The motor housing of a tool changer is open at the front and top, and needs a lid that one person can take off for service. It keeps most chips and splashes out; it needn't seal.

Datum is the middle of the back wall's outer face, level with the floor's underside. The housing is 122 mm wide. Its side walls end 90.5 mm ahead of the back and 245.5 mm up. Their front top corner is bevelled from 71.4 mm ahead at the top down to a height of 226.4 mm, with corners rounded to 3 mm. Three tabs lie flush with these edges and have M5 threads: two in front, 47 mm either side of the middle and 38 mm up, and one on top, in the middle and 10 mm ahead of the back.

A door turns 4.5 mm below the floor. The lid carries no load. Make 300 a year.

One strip can close front, bevel and top, so there is no joint between them for coolant to enter. I laser-cut it from 1.5 mm DC01, a soft sheet that bends cleanly, and fold it twice by 45°. It is then painted.

It is as wide as the housing, 122 mm, and lies on the edges of the side walls. The inside bend radius is 1.5 mm, less than the walls' 3 mm corners, so the sheet seats on the flats and not on the corners.

The top runs 4 mm past the back wall, so that drips fall clear of the seam. The front hangs 1 mm below the floor, which leaves 3.5 mm to the door. The three holes are 6.6 mm for M5 screws: 0.8 mm of play each way takes up the error of two bends and of the three threads' places.

CAD program (FreeCAD, mm):

```python
"""Cover. Front, bevel and roof in one.

The origin is level with the floor's underside, 46 mm ahead of the back wall's outer face and, seen from the front, 8 mm right of the housing's middle.
X points right, Y to the back and Z up."""

import FreeCAD as App
import Part
from FreeCAD import Vector

CLEAR = {3: 3.4, 4: 4.5, 5: 5.5, 6: 6.6, 8: 9}
HOUSING_X, HOUSING_W, HOUSING_D, HOUSING_H, HOUSING_BEVEL = -8, 122, 92, 247, 20
COVER_T, COVER_SKIRT, COVER_EAVES = 1.5, 1, 4
LEFT_X = HOUSING_X - HOUSING_W / 2
BACK_Y = HOUSING_D / 2
COVER_SCREW_X, COVER_SCREW_H = [HOUSING_X - 47, HOUSING_X + 47], 38
TOP_SCREW_Y = 36


def edges_at(shape, points):
    """The edges with their middle at one of the points."""
    return [e for e in shape.Edges if any(e.CenterOfMass.distanceToPoint(p) < 0.001 for p in points)]


def bent(points, t, r, x, width):
    """Sheet from x to x + width whose outside runs through the (y, z) points and turns left at each, with inside radius r."""
    outer = [Vector(x, y, z) for y, z in points]
    normals = [Vector(0, a.z - b.z, b.y - a.y).normalize() for a, b in zip(outer, outer[1:])]
    inner = [p + (m + n) * (t / (1 + m.dot(n))) for p, m, n in zip(outer, normals[:1] + normals, normals + normals[-1:])]
    section = Part.Face(Part.makePolygon(outer + inner[::-1] + outer[:1]))
    sheet = section.extrude(Vector(width, 0, 0))
    middle = Vector(width / 2, 0, 0)
    sheet = sheet.makeFillet(r + t, edges_at(sheet, [p + middle for p in outer[1:-1]]))
    return sheet.makeFillet(r, edges_at(sheet, [p + middle for p in inner[1:-1]]))


COVER_PROFILE = [(BACK_Y + COVER_EAVES, HOUSING_H), (HOUSING_BEVEL - BACK_Y, HOUSING_H), (-BACK_Y, HOUSING_H - HOUSING_BEVEL), (-BACK_Y, -COVER_SKIRT)]

cover = bent(COVER_PROFILE, COVER_T, COVER_T, LEFT_X, HOUSING_W)
for x in COVER_SCREW_X:
    cover = cover.cut(Part.makeCylinder(CLEAR[6] / 2, COVER_T, Vector(x, -BACK_Y, COVER_SCREW_H), Vector(0, 1, 0)))
cover = cover.cut(Part.makeCylinder(CLEAR[6] / 2, COVER_T, Vector(HOUSING_X, TOP_SCREW_Y, HOUSING_H), Vector(0, 0, -1)))

result = cover
Part.show(result)
```
